- The soft part of a balance bike's saddle, for children of two to five who push with both feet and so rub their thighs along it.
- Datum: 17 mm above the centre of the saddle plate's underside.
- It sits on a stiff plastic base. The base's deck is 2.5 mm thick with its top 10 mm above the datum. It reaches from 122 mm ahead to 56 mm behind, about 21 mm wide in front and 95 mm at its widest, and has nine 8 mm holes. Its four screw bosses, 30 mm apart across and 42 mm along, are hollow from the deck's top, about 4 mm wide and 9 mm deep. Two thin ribs run forward from the keel under the deck's tip.
- Under the deck a hollow keel, up to 50 mm wide, goes down to the plate and must stay open from below.
- A hexagon key passes across underneath, its top 26 mm below the datum.
- Load: 440 N sitting; the child may also sit on the nose.
- Rain and sun. 60,000 a year.

Soft, waterproof and without seams points to self-skinning polyurethane foam, moulded directly round the base. No cover has to be sewn and no glue is needed.

The foam holds itself on: it closes under the deck's edge all round and runs through the nine holes. Pulling it off would mean tearing it.

The shape follows the legs. It is 200 mm long and 112 mm wide at the seat, but only about 40 mm wide along the nose, where the thighs move. The top rises to 44 mm above the datum, which leaves 34 mm of foam over the deck where the child sits. The nose is thinner, and the foam over the deck's edge is roughly 5 mm.

The sides turn in below the widest line, and the mould parts there. The lowest edge is 23 mm under the datum, so the key passes with 3 mm to spare. The middle is left open round the keel.

The model, in FreeCAD:

```python
"""Saddle pad. The foam closes under the base's deck all round and runs through its holes, and that holds it on."""

import math

import FreeCAD as App
import Part
from FreeCAD import Vector

WALL = 2.5
RIB = 1.8
DRAFT = 1
SADDLE_ROWS = [(-135, 3, 3, 2), (-132, 10, 9, 5), (-125, 15.5, 14.5, 7.5), (-113, 18.5, 18.5, 9), (-95, 20, 21, 9.5), (-75, 22, 23, 10),
               (-55, 26.5, 25, 11.5), (-35, 35, 29, 14.5), (-15, 46, 34, 19), (5, 54, 40, 22), (22, 56, 44, 23), (38, 52, 44, 21),
               (51, 42, 38, 17), (60, 27, 26, 12), (64, 12, 12, 5), (65, 4, 4, 2)]
SADDLE_SECTION = [(0, -0.3), (0.28, -0.6), (0.6, -1), (0.88, -0.7), (1, 0), (0.9, 0.45), (0.56, 0.85), (0, 1)]  # as shares of these
DECK_OUTLINE, DECK_TOP = [(10.5, -122), (15, -59), (48, 5), (47, 36), (24, 56)], 10  # the base's deck lies buried in the foam
DECK_HOLE, DECK_HOLES = 8, [(0, -112), (34, 0), (37, 16), (34, 33), (12, 46)]  # one in the middle, four on the right, and four more on the left; the foam runs through them
KEEL_OUTLINE, KEEL_FOOT = [(7.5, -103), (10, -60), (25, -27), (25, 38)], -12  # the wall under the deck
KEEL_BLEND = 60
KEEL_NOSE_R = 7
KEEL_ROOT_R = 0.6
NOSE_RIB_X, NOSE_RIB_TIP, NOSE_RIB_FOOT = 6.2, -119, -4  # a rib on each side of the front hole carries the deck's tip
BOSS_FOOT, BASE_PILOT_L = -13, 12  # the plate stands so low that a key reaches the clamp's screw under the pad
PLATE_PITCH = (30, 42)


def both_sides(points):
    return [*points, *[(-x, y) for x, y in reversed(points) if x]]


def rounded_outline(points, z, fillets):
    """A closed wire at height z. Each fillet is a radius and the range of y whose corners it rounds."""
    corners = [Vector(x, y, z) for x, y in both_sides(points)]
    arcs = []
    for i, corner in enumerate(corners):
        radius = next(r for r, low, high in fillets if low <= corner.y <= high)
        back = (corners[i - 1] - corner).normalize()
        ahead = (corners[(i + 1) % len(corners)] - corner).normalize()
        half = back.getAngle(ahead) / 2
        reach = radius / math.tan(half)
        middle = corner + (back + ahead).normalize() * (radius / math.sin(half) - radius)
        arcs.append((corner + back * reach, middle, corner + ahead * reach))
    edges = []
    for i, arc in enumerate(arcs):
        edges.append(Part.LineSegment(arcs[i - 1][2], arc[0]).toShape())
        edges.append(Part.Arc(*arc).toShape())
    return Part.Wire(edges)


def keel_outline():
    nose, waist, hip, back = [y for _, y in KEEL_OUTLINE]
    return rounded_outline(KEEL_OUTLINE, KEEL_FOOT, [(KEEL_NOSE_R, nose, nose), (12, back, back), (KEEL_BLEND, waist, hip)])


def keel_block(height, draft):
    """The keel's outline drawn up or down from its foot, widening by the draft."""
    foot = keel_outline()
    end = foot.makeOffset2D(abs(height) * math.tan(math.radians(draft)), join=2).Wires[0]
    return Part.makeLoft([foot, end.translated(Vector(0, 0, height))], True)


def boss_cores():
    """They hollow the screws' bosses from above."""
    floor = BOSS_FOOT + BASE_PILOT_L + 2
    dx, dy = PLATE_PITCH
    return [
        Part.makeCone(1.9, 2.1, DECK_TOP - floor, Vector(x, y, floor))
        for x in (-dx / 2, dx / 2)
        for y in (-dy / 2, dy / 2)
    ]


def base_block():
    """The saddle base's deck and nose ribs, and its keel as a solid."""
    ceiling, nose = DECK_TOP - WALL, KEEL_OUTLINE[0][1]
    tip = DECK_OUTLINE[0][1]
    deck = rounded_outline(DECK_OUTLINE, ceiling, [(10, tip, tip), (25, DECK_OUTLINE[1][1], DECK_OUTLINE[-1][1])])
    base = Part.Face(deck).extrude(Vector(0, 0, WALL))
    base = base.makeFillet(1.5, [e for e in base.Edges if e.CenterOfMass.z > DECK_TOP - 0.01])
    base = base.cut([Part.makeCylinder(DECK_HOLE / 2, WALL + 2, Vector(x, y, ceiling - 1)) for x, y in both_sides(DECK_HOLES)])
    base = base.fuse(keel_block(ceiling - KEEL_FOOT, DRAFT))
    # the deck's underside: its longest wire is the rim, the next one the keel's root
    underside = next(f for f in base.Faces if abs(f.CenterOfMass.z - ceiling) < 0.001)
    root = sorted(underside.Wires, key=lambda w: w.Length)[-2]
    base = base.makeFillet(KEEL_ROOT_R, root.Edges)
    for side in (-1, 1):
        x = side * NOSE_RIB_X
        foot = Part.makePlane(RIB, KEEL_NOSE_R, Vector(x - RIB / 2, nose, NOSE_RIB_FOOT))
        top = Part.makePlane(RIB + 0.3, nose + KEEL_NOSE_R - NOSE_RIB_TIP, Vector(x - (RIB + 0.3) / 2, NOSE_RIB_TIP, ceiling))
        base = base.fuse(Part.makeLoft([foot.OuterWire, top.OuterWire], True))
    return base.cut(boss_cores())


sections = []
for y, half, top, depth in SADDLE_ROWS:
    curve = Part.BSplineCurve()
    curve.interpolate(
        Points=[Vector(x, y, z) for x, z in both_sides([(x * half, z * (top if z > 0 else depth)) for x, z in SADDLE_SECTION])],
        PeriodicFlag=True,
    )
    sections.append(Part.Wire(curve.toShape()))
pad = Part.makeLoft(sections, True, False, False, 8)

result = pad.cut(keel_block(2 * BOSS_FOOT, 2)).cut(base_block())
Part.show(result)
```
